Between the front of a gripper's air cylinder and its two side plates goes a cover that keeps dirt out of the cylinder's open mouth, 35 across, where a circlip sits. From the rod axis, a 16 rod passes through the centre, four M6 bolts pass on a 34 square, and hollow dowels of 8.02 surround the two bolts on one side; the side plates' edges, 12 wide, press over the bolts with about 4 kN each. The room is 46 by 86, the bolts can spare 2 of length, and 1,500 are needed a year.

The cover is only squeezed, never pulled or bent, so plain DC01 sheet is enough. It is laser cut from 1.52 stock, which needs no tool and stays within the 2 that the bolts can spare. Black zinc protects it.

The centre hole is 18. That leaves 1 round the rod, so the two never touch, and covers most of the 35 mouth.

All four bolt holes are 8.2, although only two have dowels. The plate then fits whichever side the dowels are on, and either face may lie on the cylinder. The square of holes also lets it go on a quarter turn wrong, but its ends then stand 14 out of the 46 room on each side, which the fitter sees before the bolts go in. The holes leave 1.4 to the long edges, which is thin but does for a piece in pure compression.

The outline is 74 x 45 with corners of radius 4.

CAD program (CadQuery, mm):

```python
"""Cylinder plate."""

import cadquery as cq

BOLT_SQUARE = 34  # the hole square of an ISO 15524 cylinder of bore 32, tapped M6
SHEET = 1.52
SHEET_L, SHEET_W, SHEET_R = 74, 45, 4
SHEET_HOLE = 18
DOWEL_D = 8
SHEET_PLAY = 0.2

plate = (
    cq.Workplane("XY")
    .box(SHEET_W, SHEET_L, SHEET, centered=(True, True, False))
    .edges("|Z")
    .fillet(SHEET_R)
    .cut(cq.Workplane("XY").circle(SHEET_HOLE / 2).extrude(SHEET))
    .cut(
        cq.Workplane("XY")
        .rarray(BOLT_SQUARE, BOLT_SQUARE, 2, 2)
        .circle((DOWEL_D + SHEET_PLAY) / 2)
        .extrude(SHEET)
    )
)

result = plate
```
